The lift motor of a robot arm hangs, shaft up, between two cast pedestals, and something has to carry it there and let its belt be tightened by ±2 mm. Taking the motor's axis as datum, x away from the belt's other pulley: the pedestals' flat tops are 12 mm wide and 40 mm long, centred at y ±30, with M4 threads at x ±14; the motor has a 40 mm flange, a 30 mm pilot and two M4 holes on 46 mm; a brake stands above on two M4 spacers at x ±27. A 67 mm pulley flange turns 74.4 mm in front, and a 42 mm square gearbox begins 38.8 mm behind, at the middle of the ±2 mm that it slides to tighten its own belt. Motor and brake weigh 0.65 kg, the belt's working pull is about 50 N at peak, and 600 are wanted yearly.

The loads are small, so the threads set the thickness: 4 mm of S235 gives M4 nearly six turns, and motor and spacers screw straight in without nuts. Sheet steel is laser cut, bent once, tapped in a jig and zinc plated, with no tooling to buy.

The flat is 60 × 72 mm, 68 mm long with the bend, and has a 30.3 mm hole for the pilot. Four slots, 4.5 mm wide, allow 2 mm each way over the pedestals' threads. For tightening, the rear edge is bent down into two tabs, each 26 mm wide. Two M4 jack screws in them, at y ±30, push against the backs of the pedestals and draw the motor away from the other pulley. One on each side also keeps the plate square. They sit 14 mm below the plate, and the tabs end 6 mm under their axes. Their backs are at x 36, so at full travel they still clear the gearbox by 0.8 mm while that is at the middle of its own travel. A gearbox slid 2 mm forward to slacken its belt leaves the plate only 0.8 mm of its way back, so a plate set farther back must first be let forward.

The rear spacer keeps the two tabs apart. The bend begins at x 28, but the spacer's threaded hole reaches x 29 and its 7 mm hexagon about x 31. With one tab across the whole width, the hole would be pulled out of round in bending and the spacer would overhang its seat by 3 mm. So there is no tab from y -10 to 10, and a tongue of the flat, 12 mm wide, runs straight on there to x 32 and carries the spacer. A 4 mm slot on each side of it goes back to x 27, 1 mm past the start of the bend, so that the tabs bend without pulling at the tongue.

The part in FreeCAD (millimetres):

```python
"""Motor plate. Carries the J3 motor and its brake; two jack screws in its tabs push it back from the pedestals to tension the belt."""

import math
import FreeCAD as App
import Part
from FreeCAD import Vector

CLEAR = {3: 3.4, 4: 4.5, 5: 5.5, 6: 6.6, 8: 9}


def polar(radius, degrees, x=0):
    return x + radius * math.cos(math.radians(degrees)), radius * math.sin(math.radians(degrees))


def bolt_circle(diameter, count, start=0, x=0):
    return [polar(diameter / 2, start + 360 * k / count, x) for k in range(count)]


def both_sides(*points):
    return [(x, side * y) for x, y in points for side in (1, -1)]


M40_PILOT = 30
M40_HOLES = bolt_circle(46, 2, 45)
PEDESTAL_X = 14
PEDESTAL_Y = 30
PLATE_HOLES = both_sides((-PEDESTAL_X, PEDESTAL_Y), (PEDESTAL_X, PEDESTAL_Y))  # about the J3 motor
SLOT_TRAVEL = 2
PLATE_T = 4
TAB_DROP = 24
JACK_DROP = 18
PLATE_HALF, PLATE_FRONT, PLATE_REAR, PLATE_CORNER = 36, -32, 36, 10
GAP_FROM, GAP_HALF, TONGUE_END, TONGUE_HALF = 27, 10, 32, 6  # between the tabs the flat runs on under the rear brake post
BRAKE_HOLES = bolt_circle(54, 2)

JACK_HOLES = [PEDESTAL_Y, -PEDESTAL_Y]


def line(a, b):
    return Part.LineSegment(a, b).toShape()


def arc(a, b, c):
    return Part.Arc(a, b, c).toShape()


def bent_tab(width):
    """The bend and the tab at the back of a plate whose underside is z = 0; it hangs down."""
    t = PLATE_T
    bottom = t - TAB_DROP

    def at(x, z):
        return Vector(x, -width / 2, z)

    def on_bend(radius):
        x, z = polar(radius, 45, PLATE_REAR - 2 * t)
        return at(x, z - t)

    profile = Part.Wire([
        line(at(PLATE_REAR - 2 * t, 0), at(PLATE_REAR - 2 * t, t)),
        arc(at(PLATE_REAR - 2 * t, t), on_bend(2 * t), at(PLATE_REAR, -t)),
        line(at(PLATE_REAR, -t), at(PLATE_REAR, bottom)),
        line(at(PLATE_REAR, bottom), at(PLATE_REAR - t, bottom)),
        line(at(PLATE_REAR - t, bottom), at(PLATE_REAR - t, -t)),
        arc(at(PLATE_REAR - t, -t), on_bend(t), at(PLATE_REAR - 2 * t, 0)),
    ])
    return Part.Face(profile).extrude(Vector(0, width, 0))


def slot(x, y, travel, width):
    r = width / 2
    return Part.Wire([
        line(Vector(x - travel, y - r, 0), Vector(x + travel, y - r, 0)),
        arc(Vector(x + travel, y - r, 0), Vector(x + travel + r, y, 0), Vector(x + travel, y + r, 0)),
        line(Vector(x + travel, y + r, 0), Vector(x - travel, y + r, 0)),
        arc(Vector(x - travel, y + r, 0), Vector(x - travel - r, y, 0), Vector(x - travel, y - r, 0)),
    ])


def motor_plate_outline(reach):
    """The flat of the J3 motor's plate, running back to x = reach."""
    front, half, r = PLATE_FRONT, PLATE_HALF, PLATE_CORNER
    k = r * (1 - math.sqrt(0.5))  # from the square corner to the middle of its rounding
    outline = Part.Wire([
        line(Vector(front + r, -half, 0), Vector(reach, -half, 0)),
        line(Vector(reach, -half, 0), Vector(reach, half, 0)),
        line(Vector(reach, half, 0), Vector(front + r, half, 0)),
        arc(Vector(front + r, half, 0), Vector(front + k, half - k, 0), Vector(front, half - r, 0)),
        line(Vector(front, half - r, 0), Vector(front, r - half, 0)),
        arc(Vector(front, r - half, 0), Vector(front + k, k - half, 0), Vector(front + r, -half, 0)),
    ])
    pilot = Part.Wire([Part.Circle(Vector(0, 0, 0), Vector(0, 0, 1), M40_PILOT / 2 + 0.15).toShape()])
    slots = [slot(x, y, SLOT_TRAVEL, CLEAR[4]) for x, y in PLATE_HOLES]
    return Part.makeFace([outline, pilot] + slots, "Part::FaceMakerBullseye")


t = PLATE_T
plate = motor_plate_outline(PLATE_REAR - 2 * t).extrude(Vector(0, 0, t))
plate = plate.fuse(bent_tab(2 * PLATE_HALF)).removeSplitter()

# part the tab in two, and run a tongue of the flat on between them
plate = plate.cut(Part.makeBox(PLATE_REAR, 2 * GAP_HALF, 2 * TAB_DROP, Vector(GAP_FROM, -GAP_HALF, -TAB_DROP)))
tongue = Part.makeBox(TONGUE_END - GAP_FROM, 2 * TONGUE_HALF, t, Vector(GAP_FROM, -TONGUE_HALF, 0))
plate = plate.fuse(tongue).removeSplitter()

holes = [Part.makeCylinder(4 / 2, t, Vector(x, y, 0)) for x, y in M40_HOLES + BRAKE_HOLES]
holes += [Part.makeCylinder(4 / 2, t, Vector(PLATE_REAR - t, y, t - JACK_DROP), Vector(1, 0, 0)) for y in JACK_HOLES]
for hole in holes:
    plate = plate.cut(hole)

result = plate.removeSplitter()
Part.show(result)
```
